Three robot cables roll in a loop round a shoulder reducer as the arm turns. Guide segments keep them apart. Design the segment for the stretch where the loop lies deepest.

Radii count from the shoulder axis; levels count from the reducer's seat, positive toward the arm.
- Cables of 9, 8 and 8 mm run at radii 161.5, 174.5 and 187.5. Their fixed legs rest at level −80.
- The arm's turning face is at +65. The neighbouring segments end at +63.
- Each segment takes 45°.
- The room is a ring from radius 151 to 198, with its floor at −85. Above +35 it is open inward to radius 126.
- The reducer's flange, at +35, has M5 threads at radius 139, 11.25° to each side of the segment's middle. Screw heads of 18 mm, 12 mm high, stand at radius 137, at 0° and ±22.5°.
- The cables slide on it for years, so nothing may chafe them.
- 400 a year.

Each cable needs a lane of its own over the full height, from −80 to +63. That makes three slots 143 mm deep and only 11 mm wide, with 2 mm walls between them. Mould cores that long and thin would bend, and draft over that depth would use up the walls. At 400 a year I sinter the segment from PA12 powder, which needs neither. Vapour smoothing then closes the rough surface for the cables, deep in the lanes too, where tumbling stones would hardly work.

It barely rounds an edge, though, and on a square one a cable would chafe where it passes from one segment to the next. So the ends and rims of the walls and the upper edges of the floor's ends have a radius of 0.8 mm. Two of these leave 0.4 mm of a wall's 2 mm flat between them.

The lanes give the 9 mm cable 2 mm of play. The walls end 2 mm short of the turning arm. The body spans radii 154 to 195, so it clears the room on both sides, and its floor is 2 mm thick.

Two ears reach inward to the M5 threads. Each stands on a round post of 10 mm that lands on the flange between the large screw heads. The segment covers 44.8°, which leaves a small gap to its neighbours.

CAD program (FreeCAD, mm):

```python
"""Deep guide."""

import math
import FreeCAD as App
import Part
from FreeCAD import Vector

CLEAR = {3: 3.4, 4: 4.5, 5: 5.5, 6: 6.6, 8: 9, 10: 11, 12: 13.5, 16: 17.5}
MID = Vector(0, 0, 0)


def sin(degrees):
    return math.sin(math.radians(degrees))


def cos(degrees):
    return math.cos(math.radians(degrees))


def polar(radius, angle, centre=MID):
    return centre + Vector(radius * cos(angle), radius * sin(angle), 0)


CASE_2_Y = -60
LOOP_R = (161.5, 174.5, 187.5)
LANE_W = 11
LANE_WALL = 2
GUIDE_Y = (-123, -112, 20)
GUIDE_SPAN = 45
GUIDE_TAB_R, GUIDE_TAB_T = 139, 18


def arc(points):
    return Part.Arc(*points).toShape()


def line(start, end):
    return Part.LineSegment(start, end).toShape()


def hull(centre_a, radius_a, centre_b, radius_b):
    """Two circles and the tangents between them."""
    heading = math.degrees(math.atan2(centre_b.y - centre_a.y, centre_b.x - centre_a.x))
    spread = math.degrees(math.acos((radius_a - radius_b) / centre_a.distanceToPoint(centre_b)))
    a = [polar(radius_a, heading + turn, centre_a) for turn in (spread, 180, -spread)]
    b = [polar(radius_b, heading + turn, centre_b) for turn in (-spread, 0, spread)]
    return Part.Face(Part.Wire([arc(a), line(a[2], b[0]), arc(b), line(b[2], a[0])]))


def sector(radii, first, last):
    """The part of a ring between two angles."""
    inner, outer = ([polar(r, angle) for angle in (first, (first + last) / 2, last)] for r in radii)
    return Part.Face(Part.Wire([arc(outer), line(outer[2], inner[2]), arc(inner[::-1]), line(inner[0], outer[0])]))


def prism(face, start, end):
    """The face extruded along Z from one level to another."""
    return face.translated(Vector(0, 0, start)).extrude(Vector(0, 0, end - start))


def rod(spot, d, start, end, d_end):
    return Part.makeCone(d / 2, d_end / 2, end - start, spot + Vector(0, 0, start))


def boss(spot, d, free, root):
    """A cast boss, d across at its free end."""
    return rod(spot, d, free, root, d + 2 * abs(root - free) * sin(2))


GUIDE_TABS = (-GUIDE_SPAN / 4, GUIDE_SPAN / 4)
GUIDE_EAR = CASE_2_Y - GUIDE_Y[1] - LANE_WALL  # the level at which the posts end, inside the ears


def loop_guide(floor_y, edge):
    """A segment of the three lanes in which the harness slides and rolls round the shoulder reducer; levels count from the reducer's seat toward the arm"""
    rim, floor, seat, half = CASE_2_Y - GUIDE_Y[0], CASE_2_Y - floor_y, CASE_FLANGE[2], GUIDE_SPAN / 2 - 0.1
    inner, outer = LOOP_R[0] - LANE_W / 2 - LANE_WALL, LOOP_R[-1] + LANE_W / 2 + LANE_WALL
    part = prism(sector((inner, outer), -half, half), floor - LANE_WALL, rim)
    for angle in GUIDE_TABS:  # an ear on a post, between the heads of the reducer's screws
        spot = polar(GUIDE_TAB_R, angle)
        ear = prism(hull(spot, 7, polar(inner, angle), 12), GUIDE_EAR - 5, seat + GUIDE_TAB_T)
        part = part.fuse(ear).removeSplitter()
        part = part.fuse(boss(spot, 10, seat, GUIDE_EAR)).removeSplitter()
        part = part.cut(rod(spot, CLEAR[5] + 0.4, seat, GUIDE_EAR, CLEAR[5])).removeSplitter()
    lanes = [prism(sector((r - LANE_W / 2, r + LANE_W / 2), -half - 1, half + 1), floor, rim) for r in LOOP_R]
    part = part.cut(lanes).removeSplitter()
    # the radius of the walls' ends and rims and of the floor's ends, over which the cables slide
    part = part.makeFillet(edge, [
        e for e in part.Edges
        if e.CenterOfMass.z > rim - 1
        or e.CenterOfMass.z > floor - 1 and abs(e.CenterOfMass.y) > inner * sin(half) - 1
    ])
    drills = [
        Part.makeCylinder(CLEAR[5] / 2, seat + GUIDE_TAB_T - GUIDE_EAR, polar(GUIDE_TAB_R, angle) + Vector(0, 0, GUIDE_EAR))
        for angle in GUIDE_TABS
    ]
    return part.cut(drills)


def make_deep_guide():
    """Its lanes are too deep and narrow for a mould."""
    return loop_guide(GUIDE_Y[2], edge=0.8)


CASE_FLANGE = {1: 35, 2: 35, 3: 14.5, 4: 12, 5: 10, 6: 8}  # under the heads of the case screws

result = make_deep_guide()
Part.show(result)
```
